The tilting arm of an outdoor camera head ends in a flat face; this part joins a camera housing to it and leads the camera's cables to the rear. Datum: that face, x forward from the tilt axis, z up.

- Arm: face from x = -39 to 35, 82 mm wide. M5 screws come up through 4 mm of flange at (±20, ±31). Two 4.5 mm leads rise near the middle.
- Camera: 4 kg, four M5 screws down at x = -54 and 29, y = ±20, seats at z = 32. Its round belly, 95 mm in radius, comes down to z = 30.
- Cable hood: x = -128 to -65, 76 mm wide, underside at z = 44 in front and 45.1 at the rear, bowed up 5.5 mm more between y = ±31, held by an M4 screw from each side at x = -73, z = 51. The leads enter it at x = -98.
- One M4 earth screw.

Wind puts 142 N on the camera at z = 84, from any side. Rain, -50 to +60 deg C. 3,000 a year.

Wind gives 142 x 0.084 = 12 Nm at the arm's face. Over the 40 mm between screw rows that is about 150 N on each M5 screw, so stiffness and cable room matter more than strength.

I make it an open tray, die cast in A380 with 2.5 mm side walls, tapped and powder coated. The threads and the top of the earth screw's boss are masked, as powder would insulate the earth lug. The leads come up through a window in its floor, 45 by 46 mm, and run back under the camera, out of the rain's way.

Posts rise from the floor to z = 32 for the camera. The two tall front ones are cored from below to keep their section thin. Shorter bosses take the arm's screws in 9.5 mm of thread, and another takes the earth screw. The front wall dips on a 98 mm radius to clear the camera's belly.

The rear narrows to the hood's width and has two upright ears, 3 mm thick, for its side screws. The ears stand 76.8 mm apart at the foot, 0.4 mm clear of the hood on each side. At just the hood's width, 76 mm, they would leave nothing for the powder, about 0.3 mm over the four faces, or for casting tolerance, and the hood would bind. The powder leaves 0.5 mm of the 0.8 mm for the castings' tolerance, and the side screws draw the ears in over what remains. A ribbed tongue reaches forward to x = 77; it needs a slide in the die.

CAD program (CadQuery, mm):

```python
"""Camera bracket. Here z is counted from the tilt axis: the arm's face, z = 0 in the brief, lies at ARM_TOP, z = 86."""

import math
import cadquery as cq

DRAFT = 0.7
BOSS_DRAFT = 1.5
PITCH = {3: 0.5, 4: 0.7, 5: 0.8, 6: 1.0}
CLEARANCE = {3: 3.4, 4: 4.5, 5: 5.5, 6: 6.6}
ARM_TOP = 86
ARM_FRONT = 35
ARM_BACK = -39
ARM_HALF = 41
BRACKET_SCREWS = [(x, y) for x in (-20, 20) for y in (-31, 31)]
BRACKET_TOP, BRACKET_NOSE, BRACKET_HALF, BRACKET_KNEE, BRACKET_WALL = 120, 45, 43, 95, 2.5
BRACKET_WINDOW = (40, 46)
CAMERA_SCREWS = [(x, y) for x in (-54, 29) for y in (-20, 20)]
TONGUE_X, TONGUE_Z, TONGUE_HALF = 77, 97.5, 14.5
HOOD_X = (-128, -65)
HOOD_Z = (130, 189)
HOOD_HALF = 38
HOOD_SCREW = (-73, 137)
HOOD_EAR = 41.4
HOOD_GAP = 0.4  # between the hood and each ear, for powder and casting tolerance
HOOD_DRAFT = 1
ARM_EARTH = (0, 31, 101)


def tan(degrees):
    return math.tan(math.radians(degrees))


def turned(points):
    """A solid of revolution about z through (radius, z)."""
    return cq.Workplane("XZ").polyline(points).close().revolve(360, (0, 0, 0), (0, 1, 0))


def post(d, length, draft=BOSS_DRAFT):
    """A drafted boss or core pin: d across at z = 0, growing toward -z."""
    return turned([(0, 0), (d / 2, 0), (d / 2 + length * tan(draft), -length), (0, -length)])


def drill_depth(d, depth):
    """How deep the tap drill's full diameter goes under a thread of that depth."""
    return depth + 2 * PITCH[d]


def tapped(d, depth):
    """A blind tapped hole from z = 0 down, with its tap drill and point."""
    core, floor = (d - PITCH[d]) / 2, -drill_depth(d, depth)
    return turned([(0, 0.5), (d / 2, 0.5), (d / 2, -depth), (core, -depth), (core, floor), (0, floor - core / tan(59))])


def tap_holes(part, holes):
    """Cuts the holes (place, thread, depth) in the part."""
    for place, d, depth in holes:
        part = part.cut(cq.Workplane(obj=tapped(d, depth).val().moved(place)))
    return part


def shrunk(points, d):
    """A counterclockwise outline with every side moved inward by d."""
    inner = []
    for i, (x, y) in enumerate(points):
        (x0, y0), (x1, y1) = points[i - 1], points[(i + 1) % len(points)]
        a, b = math.hypot(x - x0, y - y0), math.hypot(x1 - x, y1 - y)
        nx0, ny0 = (y0 - y) / a, (x - x0) / a
        nx1, ny1 = (y - y1) / b, (x1 - x) / b
        k = d / (1 + nx0 * nx1 + ny0 * ny1)
        inner.append((x + k * (nx0 + nx1), y + k * (ny0 + ny1)))
    return inner


def drafted(workplane, points, length, draft):
    """A prism on the counterclockwise outline that narrows by the draft along the plane's normal."""
    return (
        workplane.polyline(points).close()
        .workplane(offset=length)
        .polyline(shrunk(points, abs(length) * tan(draft))).close()
        .loft(ruled=True)
    )


def prism_y(points, half):
    """An outline in x and z, drawn out to both sides."""
    return cq.Workplane("XZ").polyline(points).close().extrude(half, both=True)


def hanging(points, top, length, draft):
    """A prism on a plan outline that narrows downward from top."""
    return drafted(cq.Workplane("XY", origin=(0, 0, top)), points, -length, draft)


def box_points(x0, x1, y0, y1):
    return [(x0, y0), (x1, y0), (x1, y1), (x0, y1)]


def tray(inset=0.0):
    """The bracket's outside, or with an inset the room in it."""
    back, step, rim = HOOD_X[0] + inset, HOOD_X[1], HOOD_Z[0]
    floor, over = ARM_TOP + inset * 1.3, 12 * bool(inset)
    rear_rim = rim + (step - back) * tan(HOOD_DRAFT)
    lean = (BRACKET_NOSE - ARM_FRONT) / (BRACKET_TOP - ARM_TOP)
    front = lambda z: (ARM_FRONT + lean * (z - ARM_TOP) - inset * 1.05, z)
    top = [front(rim + over), (back - 0.4, rim + over)] if inset else [front(BRACKET_TOP), (step + 1, BRACKET_TOP), (step, rim), (back, rear_rim)]
    side = [front(floor), *top, (back + 0.1, rim - 2 + inset * 0.6), (ARM_BACK - 0.4 + inset, BRACKET_KNEE + inset * 0.7), (ARM_BACK + inset, floor)]
    flare = (BRACKET_HALF - ARM_HALF) / (BRACKET_TOP - ARM_TOP)
    wide, slim = BRACKET_HALF + flare * 25 - inset, HOOD_HALF + flare * 15 - inset
    plan = [(60, wide), (ARM_BACK, wide), (step, slim), (-140, slim - 75 * tan(HOOD_DRAFT))]
    return (
        prism_y(side, 50)
        .intersect(hanging(plan + [(x, -y) for x, y in plan[::-1]], BRACKET_TOP + 25, 62, math.degrees(math.atan(flare))))
        .edges()
        .filter(lambda e: e.Center().x > 30 and abs(e.Center().y) > 30 and e.Length() > 20 and abs(e.tangentAt(0).z) > 0.9)
        .fillet(4 - inset)
    )


def saddle():
    """The dip in the bracket's front wall, for the round belly of the camera's housing."""
    return cq.Workplane("YZ", origin=(BRACKET_NOSE - 2, 0, BRACKET_TOP + 92)).circle(98).extrude(8, both=True)


BRACKET_HOLES = [(cq.Location((x, y, ARM_TOP), (1, 0, 0), 180), 5, 9.5) for x, y in BRACKET_SCREWS]
CAMERA_HOLES = [(cq.Location((x, y, BRACKET_TOP - 2)), 5, 9) for x, y in CAMERA_SCREWS]
ARM_EARTH_HOLE = [(cq.Location(ARM_EARTH), 4, 8.5)]


def bracket_room():
    room = tray(BRACKET_WALL)
    for x, y in BRACKET_SCREWS:
        room = room.cut(post(9.5, 14).translate((x, y, ARM_TOP + 15)))
    room = room.cut(post(8.5, 14).translate(ARM_EARTH))
    for x, y in CAMERA_SCREWS:
        room = room.cut(post(9.5, 31).translate((x, y, BRACKET_TOP - 2)))
    return room


def bracket_casting():
    x, z = HOOD_SCREW
    part = tray()
    # two ears for the hood
    for s in (-1, 1):
        foot = box_points(x - 6, x + 6, *sorted((s * (HOOD_HALF - 2), s * HOOD_EAR)))
        ear = box_points(x - 6, x + 6, *sorted((s * (HOOD_HALF + HOOD_GAP), s * HOOD_EAR)))
        part = part.union(hanging(foot, HOOD_Z[0], 7, 2))
        part = part.union(drafted(cq.Workplane("XY", origin=(0, 0, HOOD_Z[0])), ear, z + 5.5 - HOOD_Z[0], DRAFT))
    # the rear wall rises into the hood's bowed floor
    bow = (
        cq.Workplane("YZ", origin=(HOOD_X[0] + 0.1, 0, 0))
        .moveTo(-32, HOOD_Z[0] + 0.5)
        .threePointArc((0, HOOD_Z[0] + 6.3), (32, HOOD_Z[0] + 0.5))
        .close()
        .extrude(BRACKET_WALL - 0.5)
    )
    part = part.union(bow)
    # the tongue, ribbed along its edges
    root = cq.Workplane("YZ", origin=(ARM_FRONT + 1, 0, 0))
    channel = [(TONGUE_HALF, TONGUE_Z - 3), (TONGUE_HALF, TONGUE_Z + 3), (TONGUE_HALF - 3.4, TONGUE_Z + 3), (TONGUE_HALF - 3.4, TONGUE_Z + 1.5)]
    part = part.union(drafted(root, channel + [(-y, h) for y, h in channel[::-1]], TONGUE_X - ARM_FRONT - 1, DRAFT))
    part = part.cut(bracket_room()).cut(saddle())
    for cx, cy in CAMERA_SCREWS:
        if cx > 0:
            part = part.cut(post(5, 18, 2).translate((cx, cy, ARM_TOP + 17)))  # the tall bosses are cored from below
    window = (
        cq.Workplane(cq.Plane((-2.5, 0, ARM_TOP + 4), (1, 0, 0), (0, 0, -1)))
        .placeSketch(cq.Sketch().rect(BRACKET_WINDOW[0] + 5, BRACKET_WINDOW[1]).vertices().fillet(4))
        .extrude(5, taper=2)
    )
    return part.cut(window)


part = tap_holes(bracket_casting(), BRACKET_HOLES + CAMERA_HOLES + ARM_EARTH_HOLE)
hood_screw = cq.Workplane("XZ", origin=(HOOD_SCREW[0], 0, HOOD_SCREW[1])).circle(CLEARANCE[4] / 2).extrude(50, both=True)

result = part.cut(hood_screw)
```
